Sixteen glass gel tubes hang from the floor of a small buffer bath, each in its own soft reservoir. Design that floor. The datum is the centre of its upper face.

- It closes the gap between two end plates 104 mm apart and two side walls 64 mm apart, all clear acrylic, and is bonded to them watertight.
- Tube axes: two rows at ±17.25 mm, eight in each at 11.5 mm pitch, centred. Guide holes lie below on the same axes.
- Reservoir: silicone cup 8 mm across, which seats on the floor; under it a neck 4.5 across and 6 long, tight on glass of 1.4 mm.
- The neck must seal and hold in the floor, and go in with 15 N at most.
- Bath: up to 14 mm of dilute alkali. Bleach when washed.
- Tubes are watched from the side and above.
- Quantity: 300 a year.

A watertight bond to acrylic on four edges calls for acrylic here too: 6 mm cast sheet, milled to 64 x 104 mm with square edges. It is annealed before cementing, because machining stress and solvent together cause crazing.

The ports are reamed to 4 mm. That squeezes the silicone round the glass from 1.55 to 1.3 mm, or 16%, enough to seal against 14 mm of liquid and to carry the tube. The sheet is as thick as the neck is long, so most of the neck bears. The seating force is still to be tested.

A 90° countersink to 5.5 mm leads the neck in and leaves the 8 mm cup a seat 1.25 mm wide all round. Drilling and countersinking from above in one set-up keeps the ports true to each other and to the floor's edges.

Strength is ample. As a plain beam between the end plates, with two countersinks taken off its width, it sees 15 x 104/4 / (53 x 6²/6) = 1.2 MPa.

The part in FreeCAD (millimetres):

```python
"""Chamber floor. Origin at the centre of its underside, so the brief's datum is at z = SHEET."""

import math

import FreeCAD as App
import Part
from FreeCAD import Vector

SHEET = 6
WIDTH = 76
SPAN = 104
FLOOR_W = WIDTH - 2 * SHEET
PER_ROW, TUBE_PITCH, ROW_GAP = 8, 11.5, 34.5
PORT_D, PORT_MOUTH, PORT_CONE = 4, 5.5, 90
TUBE_PLACES = [
    (x, (i - (PER_ROW - 1) / 2) * TUBE_PITCH)
    for x in (-ROW_GAP / 2, ROW_GAP / 2)
    for i in range(PER_ROW)
]
width = FLOOR_W
bore = PORT_D
mouth = PORT_MOUTH
cone = PORT_CONE

plate = Part.makeBox(width, SPAN, SHEET, Vector(-width / 2, -SPAN / 2, 0))

sink_depth = (mouth - bore) / 2 / math.tan(math.radians(cone / 2))
sink_z = SHEET - sink_depth
ports = []
for x, y in TUBE_PLACES:
    hole = Part.makeCylinder(bore / 2, sink_z, Vector(x, y, 0))
    sink = Part.makeCone(bore / 2, mouth / 2, sink_depth, Vector(x, y, sink_z))
    ports.append(hole.fuse(sink))

result = plate.cut(ports).removeSplitter()
Part.show(result)
```
